- The roof of the fork that carries a stone saw's tilting head. It hangs from a swivel and turns with it.
- Datum: the swivel's axis, x across the fork, y rearward.
- Above: a neck with a spigot 90 in diameter and 6 long, held by twelve M8 screws on a 112 circle, put in from below. Cables and a hose come down through its 70 bore.
- Below: two side plates 20 thick and 250 deep, centred on the axis, with inner faces 250 apart. They are welded on.
- A home switch looks down at x -120, y -50. It needs a steel M10 screw head there as its target.
- Load: about 1.6 kN hanging, plus a cutting force of up to 370 N acting 575 below.
- Wet, with stone slurry.
- 120 a year.

Everything about the blade's position hangs on how this plate centres on the swivel, so the spigot's bore matters most. It is 90 H7 with a 0.8 lead-in on the top face, and it runs right through, which also lets the cables pass. Welding the side plates on can pull it oval by a few hundredths, so it is bored to 88 first and finished to 90 H7 only after that. The model shows it finished.

The outline is a plain 290 x 250 rectangle, flush with the outer faces of the side plates, so they can be set to its edges for welding.

I check 20 mm S235 at the section through the bore, where two screw holes leave 142 mm. Cutting gives 370 x 0.575 = 213 N m and the hanging weight about 800 x 0.135 = 108 N m. Together they make 34 MPa.

Twelve 9 mm holes take the M8 screws, and four more at ±90, ±95 clamp the plate on the mill. The switch target screws into a thread in the plate, so its head can be replaced if it is knocked. The edge of that thread lies at x -125, right against the side plate's inner face, and a weld along that corner would run into it. So the inside weld stops 15 short of the thread's centre on either side, at y -65 and -35, which leaves 220 of that corner's 250 welded.

The model, in build123d:

```python
"""Yoke top."""

import math
from build123d import *

UP = (0, 0, 1)


def grid(dx, dy, x=0, y=0):
    """The corners of a rectangle about (x, y), anticlockwise."""
    return [(x + i * dx / 2, y + j * dy / 2) for i, j in ((-1, -1), (1, -1), (1, 1), (-1, 1))]


def polar(r, angle, x=0, y=0):
    return x + r * math.cos(math.radians(angle)), y + r * math.sin(math.radians(angle))


def ring(d, count, start=0, x=0, y=0):
    """A bolt circle about (x, y)."""
    return [polar(d / 2, start + k * 360 / count, x, y) for k in range(count)]


CLEAR = {4: 4.5, 5: 5.5, 6: 6.6, 8: 9, 10: 11, 12: 13.5, 16: 17.5}  # ISO 273, medium
LEAD_IN = 0.8
SLEW_BORE = 90
SLEW_INNER = ring(112, 12)
HOME_SWITCH = (-120, -50)
YOKE_W, YOKE_D, YOKE_T = 290, 250, 20
YOKE_CLAMPS = grid(180, 190)


def through(d, spots=((0, 0),)):
    with Locations(*spots):
        Hole(d / 2)


def bored(d, top, spot=(0, 0)):
    """An H7 bore with a lead-in on the top face."""
    with Locations((*spot, top)):
        CounterSinkHole(d / 2, d / 2 + LEAD_IN, counter_sink_angle=90)


def shape(corners, plane=Plane.XY):
    """A polygon; a corner's third number is its radius."""
    with BuildSketch(plane) as sketch:
        Polygon(*[c[:2] for c in corners], align=None)
        for x, y, r in (c for c in corners if len(c) == 3):
            fillet(sketch.vertices().sort_by_distance((x, y, 0))[0], r)
    return sketch.sketch


def plate(corners, t, z=0, mode=Mode.ADD):
    extrude(shape(corners, Plane.XY.offset(z)), t, dir=UP, mode=mode)


with BuildPart() as part:
    plate(grid(YOKE_W, YOKE_D), YOKE_T)
    bored(SLEW_BORE, YOKE_T)  # bored to 88 before welding, finished after it
    through(CLEAR[8], SLEW_INNER + YOKE_CLAMPS)
    through(10, [HOME_SWITCH])  # M10; the inside weld stops 15 short of its centre on either side

result = part.part
```
